This is the backbone of the robot's electric shears: it joins motor, screw drive and fixed jaw. Two a year.

Measure forward from the motor plate's face. The plate has four M3 screws on a 39 mm circle and a 32 mm pilot, and a 15 mm coupling turns just ahead of it. A thrust bearing, 22 mm across and 11 mm wide, lies from 29 to 40 mm. Behind it an M30 × 1 ring, threaded from 21 to 27 mm, holds it in. A 20 mm slider then runs along the axis with 32 mm of stroke, its front part reaching 146 mm.

The fixed jaw is a flat plate whose rear edge stands at 135 mm and whose underside lies 7.2 mm below the axis. Four M4 screws hold it: looking forward, 14.5 mm left of the axis at 142 and 153 mm, and 15.5 mm right of it at 142 and 170 mm. A guard needs two M3 threads at 127 mm, 35° either side of the top.

The rear 58 mm slide into a 46 mm tube, held by three M3 screws at 51 mm. Cutting pulls the slider back with 2,250 N. Sap and rain get in.

The cutting force runs in a loop: slider, screw, bearing, body, jaw and back. I make the body's whole share of that loop one piece of 7075-T6, 46 mm across and 177 mm long.

Bearing seat, ring thread and the slider's 20 mm bore are turned in one chucking, so the screw pulls straight. When the blade closes, the bearing presses forward on the step between 22 and 20 mm. That ring of 66 mm² takes 2,250 N at 34 MPa. When it opens, the threaded ring takes the load. The rear is bored to 32 mm for the coupling and the motor plate's pilot.

From 135 mm on, the upper part is milled away to a flat 7.2 mm below the axis. The jaw lies on this tongue with its rear edge against the body, so the pull goes into a solid face and the four M4 screws only hold it down.

Hard anodising gives the soft metal a wearing surface for the slider and resists sap.

The model, in build123d:

```python
"""Shear body. Thrust bearing and its retaining ring behind, the slider's bore in front, and a tongue for the hook, which is the fixed jaw.

z runs forward along the axis, from 36 mm ahead of the motor plate's face; x is up, y to the right.
"""

from build123d import *

LEAD_IN = 0.5
SEAT_TIGHT = 0.008
SHELL_SCREWS = 6
SHEAR_TUBE_D = 50
SHEAR_BODY_D = 46
SHEAR_BODY_Z, TONGUE_END = (-36, 99), 141
MOTOR_PLATE_PCD = 39
COUPLING_ROOM = 32
THRUST_BEARING = (8, 22, 11)
THRUST_Z = -7
RETAINER_THREAD = 30
RETAINER_CORE = 28.9
RETAINER_W = 8
RETAINER_NOSE = 2
SLIDER_D = 20
BLADE_T = 4.8
HOOK_SINK = 0.2
HOOK_SCREWS = [(-14.5, 106), (-14.5, 117), (15.5, 106), (15.5, 134)]  # across, forward
TUBE_SCREW_Z = 15
GUARD_WALL = 2.5
GUARD_Z = (83, 150)
BLADE_X = -BLADE_T / 2
HOOK_X = BLADE_X - BLADE_T
SIDES = (1, -1)


def facing(point, normal):
    """A place whose z axis is the normal: a screw's head lies on that side."""
    return Plane(origin=point, z_dir=normal).location


def circle_of(pcd, count, z, start=0):
    return [Rot(0, 0, start + 360 * k / count) * Pos(pcd / 2, 0, z) for k in range(count)]


def round_about(radius, z, count=SHELL_SCREWS, start=0):
    """Places on a cylinder that look outward."""
    return [spot * Rot(0, 90, 0) for spot in circle_of(2 * radius, count, z, start)]


def half_section(*corners):
    """The section of a turned piece: (radius, height), or (radius, height, chamfer)."""
    points = []
    for k, (r, z, *edge) in enumerate(corners):
        here = Vector(r, z)
        neighbours = (corners[k - 1], corners[(k + 1) % len(corners)])
        points += [here + (Vector(*other[:2]) - here).normalized() * edge[0] for other in neighbours] if edge else [here]
    with BuildSketch(Plane.XZ) as section:
        with BuildLine():
            Polyline(*points, close=True)
        make_face()
    return section.sketch


TUBE_SCREWS = round_about(SHEAR_TUBE_D / 2, TUBE_SCREW_Z, 3, 60)
GUARD_SCREWS = [Rot(0, 0, 35 * s) * Pos(SHEAR_BODY_D / 2 + GUARD_WALL, 0, GUARD_Z[0] + 8) * Rot(0, 90, 0) for s in SIDES]
HOOK_SCREW_SPOTS = [facing((BLADE_X - HOOK_SINK, y, z), (1, 0, 0)) for y, z in HOOK_SCREWS]
RETAINER_Z = (THRUST_Z - RETAINER_W, THRUST_Z - RETAINER_NOSE)  # its thread

r, (rear, front), seat_end = SHEAR_BODY_D / 2 - 0.025, SHEAR_BODY_Z, THRUST_Z + THRUST_BEARING[2]
seat, mouth, major, core = THRUST_BEARING[1] / 2 - SEAT_TIGHT, THRUST_Z + 1.5, RETAINER_THREAD / 2, RETAINER_CORE / 2
with BuildPart() as body:
    revolve(half_section((COUPLING_ROOM / 2, rear, LEAD_IN), (r, rear, LEAD_IN), (r, TONGUE_END, 1), (SLIDER_D / 2, TONGUE_END), (SLIDER_D / 2, seat_end), (seat, seat_end),
                         (seat, mouth, LEAD_IN), (core, mouth), (core, RETAINER_Z[1]), (major, RETAINER_Z[1]), (major, RETAINER_Z[0]), (COUPLING_ROOM / 2, RETAINER_Z[0])), Axis.Z)
    with Locations((HOOK_X, 0, front)):
        Box(SHEAR_BODY_D, SHEAR_BODY_D, TONGUE_END, align=(Align.MIN, Align.CENTER, Align.MIN), mode=Mode.SUBTRACT)
    with Locations(*circle_of(MOTOR_PLATE_PCD, 4, rear, 45)):
        Hole(3 / 2, 10)
    with Locations(*TUBE_SCREWS, *GUARD_SCREWS):
        Hole(3 / 2, 11)
    with Locations(*HOOK_SCREW_SPOTS):
        Hole(4 / 2, SHEAR_BODY_D / 2)

result = body.part
```
